Each side of a robot's forearm has a cast cover that must keep out oil mist and dust (IP54). Please design the seal between cover and forearm. Datum: the wrist axis, x toward the elbow. The joint is flat. Its outline is a 42.5 mm radius about the datum, then two flanks of 700 mm radius that are widest at x = 146 (57 mm from the centreline), and an end at x = 289.5 with 29 mm corners. The forearm's seat is about 5.9 mm wide at its narrowest; between x = 0 and 120 its outer edge lies up to 0.9 mm inside the outline. The cover's rim follows the outline and is about 3.6 mm wide between the screws. Seven M3 screws sit at (-36.5, 0), (42, ±42.5), (158, ±50.5) and (256, ±41.5). Round each one the cover has a land, 5 mm across and 1 mm high, that stops on the forearm. The covers come off for service, and the seal should stay behind. Both sides have the same outline; 400 a year.

Cover and forearm meet on the lands, so the gap is always 1 mm however hard the screws are pulled. Closed-cell neoprene foam 1.5 mm thick is squeezed by a third in it, which takes up the small unevenness of two long milled faces.

The band follows the outline and is 5 mm wide. Its inner edge stays on the seat; between x = 0 and 120 its outer edge hangs up to 0.9 mm over the forearm's, as the cover does, and about 4 mm of its width is carried there. The cover's rim presses only on the outer 3.6 mm of the band, so the seal is narrowest there: 3.6 - 0.9 = 2.7 mm of foam is squeezed. At the screws it widens round the bosses, and a 5 mm hole lets each land through; the foam closes round the land and seals the screw as well.

It is die cut from sheet with an adhesive back, which keeps it on the forearm when the cover is lifted. The shape is symmetrical about the centreline, so one cutting tool serves both sides.

CAD program (OpenSCAD, mm):

```openscad
// Forearm gasket.

$fn = 96;

FOAM = 1.5;
LAND = 5;
NOSE_R = 42.5;
FORE_COVER_END = 290;
FORE_BOW = [146, 57, 700];  // edge of the covers: its crest, half height and radius
FORE_SCREWS = [[-36.5, 0], [42, 42.5], [42, -42.5], [158, 50.5], [158, -50.5], [256, 41.5], [256, -41.5]];
RIM = 5;
BOSS_R = 4.2;
BOSS_REACH = 7;
eps = 0.1;

// Direction from the centre of circle a to where its tangent to circle b leaves.
function way(a, b) =
    atan2(b[1] - a[1], b[0] - a[0])
    - acos((a[2] - b[2]) / norm([b[0] - a[0], b[1] - a[1]]));

// The arcs of an outline around its circles, counterclockwise; straight lines join them.
function tangents(circles, inset = 0) =
    let (n = len(circles))
    [for (i = [0 : n - 1])
        let (
            c = circles[i],
            r = c[2] - inset,
            enter = way(circles[(i + n - 1) % n], c),
            leave = way(c, circles[(i + 1) % n]),
            turn = ((leave - enter) % 360 + 360) % 360
        )
        for (k = [0 : $fn])
            let (t = enter + turn * k / $fn)
            [c[0] + r * cos(t), c[1] + r * sin(t)]
    ];

function fore_outline() =
    let (
        r = 29,
        x = FORE_BOW[0],
        high = FORE_BOW[1],
        big = FORE_BOW[2],
        end = FORE_COVER_END - 0.5 - r,
        corner = sqrt(pow(big - r + 0.1, 2) - pow(end - x, 2)) - big + high
    )
    [[0, 0, NOSE_R], [x, big - high, big], [end, -corner, r], [end, corner, r], [x, high - big, big]];

module outline(circles, inset = 0) {
    polygon(tangents(circles, inset));
}

// A screw boss, running outward into the rim.
module fore_boss(x, z) {
    hull() {
        translate([x, z]) circle(BOSS_R);
        translate([x - (z == 0 ? BOSS_REACH : 0), z + sign(z) * BOSS_REACH]) circle(BOSS_R);
    }
}

module forearm_gasket() {
    difference() {
        linear_extrude(FOAM)
            difference() {
                outline(fore_outline());
                difference() {
                    outline(fore_outline(), RIM);
                    for (p = FORE_SCREWS) fore_boss(p[0], p[1]);
                }
            }
        for (p = FORE_SCREWS)
            translate([p[0], p[1], -eps])
                cylinder(h = FOAM + 2 * eps, r = LAND / 2);
    }
}

forearm_gasket();
```
